The left side of an outdoor cabinet's door surround, 500 a year, closes the body from the side wall's outer face, 450 mm from the middle, to a raised seal frame whose outside is 724 × 1876 mm with 21.5 mm corner radii; heights are from the door's middle, and the body reaches from −1008 to +1032 mm. The door, 806 × 1930 × 20 mm, lies flush with the front and needs a 4 mm gap, and a corner post's inner face stands 408.5 mm from the middle, from 21.5 mm behind the front. Four hinge brackets stand 40 mm behind the front, each on two M5 screws 60 mm apart, 383 mm from the middle, at ±279 and ±837 mm, and must shift by 0.5 mm for alignment; 6 mm plates fixed to the post back them, and in a gust the lowest takes about 3.2 kN, in rain.

Hinges and seal both need a place behind a flush door, so the jamb is folded into a step: a 43 mm front face, a wall 40 mm deep and a 45 mm gutter floor. The hinges stand in this gutter, outside the seal, where rain reaches them; it must not get past their screws.

It is 1.5 mm galvanised sheet, laser cut, with two plain bends, and coated after welding. The step's wall begins 407 mm from the middle. That leaves the door its 4 mm gap and puts the wall's back against the post, to which it is welded.

The hinge's 3.2 kN doesn't set the thickness. The screws clamp the sheet between bracket and 6 mm plate, and the plate leads the force to the post. Eight holes of 6 mm give M5 screws the 0.5 mm of shift. But they pierce the gutter floor outside the seal, and without sealant rain creeps under a bracket and past its screws into the cabinet. So a 2 mm bead of silicone is laid round each hole before the bracket's foot covers it; it is a neutral-curing one, which doesn't attack the zinc. The bracket is lined up and its screws are tightened before the bead sets, so that it is pressed flat and the screws still clamp the sheet. A bracket that is shifted later needs a fresh bead.

The front face runs the body's full 2040 mm. The gutter floor is shorter, mitred at both ends to meet the gutters above and below the door, and cut to the seal frame's rounded corners.

The part in build123d (millimetres):

```python
"""Hinge jamb."""

import math
from build123d import *

T = 1.5
SKIN_R = 2.5
WIDTH = 900
BODY_TOP = 2140
PLINTH_H = 100
GUTTER = 40
DOOR_Z = 1108
DOOR_W = 806
DOOR_H = 1930
DOOR_GAP = 4
RECESS_X, RECESS_Z = DOOR_W / 2 + DOOR_GAP, DOOR_H / 2 + DOOR_GAP
LIP_X = 362
LIP_Z = 938
LIP_R = 20
HINGE_X = -394
HINGE_PITCH = 558
HINGE_ZS = [(k - 1.5) * HINGE_PITCH for k in range(4)]
HINGE_SCREW_X = 11
HINGE_SCREWS = 60
HINGE_HOLE = 6  # for M5: each bracket finds its leaf's line before it is tightened, on a bead of silicone round each hole
SIDES = (-1, 1)


def at_y(y):
    """Sketch in x and z; extrudes toward -y."""
    return Plane.XZ.offset(-y)


def at_z(z):
    return Plane.XY.offset(z)


def circles(places, d):
    with BuildSketch() as holes:
        with Locations(*places):
            Circle(d / 2)
    return holes.sketch


def bent_line(points, radii):
    """A line through the points, each corner bent to its radius."""
    points = [Vector(p) for p in points]
    with BuildLine() as line:
        start = points[0]
        for a, b, c, r in zip(points, points[1:], points[2:], radii):
            into, out = (b - a).normalized(), (c - b).normalized()
            half = math.radians(into.get_angle(out)) / 2
            first, last = b - into * r * math.tan(half), b + out * r * math.tan(half)
            if (first - start).length > 1e-6:
                Line(start, first)
            ThreePointArc(first, b + (out - into).normalized() * r * (1 / math.cos(half) - 1), last)
            start = last
        Line(start, points[-1])
    return line.wire()


def folded(points, t, r=None):
    """Section of folded sheet: the points run along one face, with the metal on their left."""
    points = [Vector(p) for p in points]
    ways = [(b - a).normalized() for a, b in zip(points, points[1:])]
    lefts = [Vector(-w.Y, w.X) for w in ways]
    other = [p + (a + b) * (t / (1 + a.dot(b))) for p, a, b in zip(points, lefts[:1] + lefts, lefts + lefts[-1:])]
    outside = [a.cross(b).Z > 0 for a, b in zip(ways, ways[1:])]
    with BuildSketch() as section:
        with BuildLine():
            add(bent_line(points, [(r or t) + t * o for o in outside]))
            add(bent_line(other, [(r or t) + t * (not o) for o in outside]))
            Line(points[0], other[0])
            Line(points[-1], other[-1])
        make_face()
    return section.sketch


def surround(lip, recess, edge, ends):
    """One side of the door's surround, along z about the door's middle: front face, recess wall and mitred gutter floor. lip, recess: half sizes across and along."""
    corner = (lip[0] - LIP_R - T, lip[1] - LIP_R - T)
    wall, half = recess[0], recess[1] - SKIN_R
    with BuildPart() as side:
        extrude(folded([(corner[0], GUTTER), (wall, GUTTER), (wall, 0), (edge, 0)], T, SKIN_R), half, both=True)
        extrude(at_z(ends[0]) * folded([(wall, GUTTER - SKIN_R), (wall, 0), (edge, 0)], T, SKIN_R), ends[1] - ends[0], dir=(0, 0, 1))
        with BuildSketch(at_y(GUTTER + T)):
            Polygon(corner, (wall - SKIN_R, half), (corner[0], half), align=None)
            mirror(about=Plane.XZ)
        extrude(amount=T, dir=(0, -1, 0), mode=Mode.SUBTRACT)
        with BuildSketch(at_y(GUTTER + T)):
            RectangleRounded(2 * lip[0], 2 * lip[1], LIP_R + T)
        extrude(amount=T, mode=Mode.SUBTRACT)
    return side.part


def jamb(holes, d):
    with BuildPart() as side:
        add(surround((LIP_X, LIP_Z), (RECESS_X, RECESS_Z), WIDTH / 2, (PLINTH_H - DOOR_Z, BODY_TOP - DOOR_Z)))
        extrude(at_y(GUTTER + T) * circles(holes, d), T, mode=Mode.SUBTRACT)
    return side.part


def hinge_holes():
    return [(HINGE_X + HINGE_SCREW_X, z + s * HINGE_SCREWS / 2) for z in HINGE_ZS for s in SIDES]


with BuildPart() as side:
    add(jamb([(-x, z) for x, z in hinge_holes()], HINGE_HOLE))
    mirror(about=Plane.YZ, mode=Mode.REPLACE)

result = side.part
```
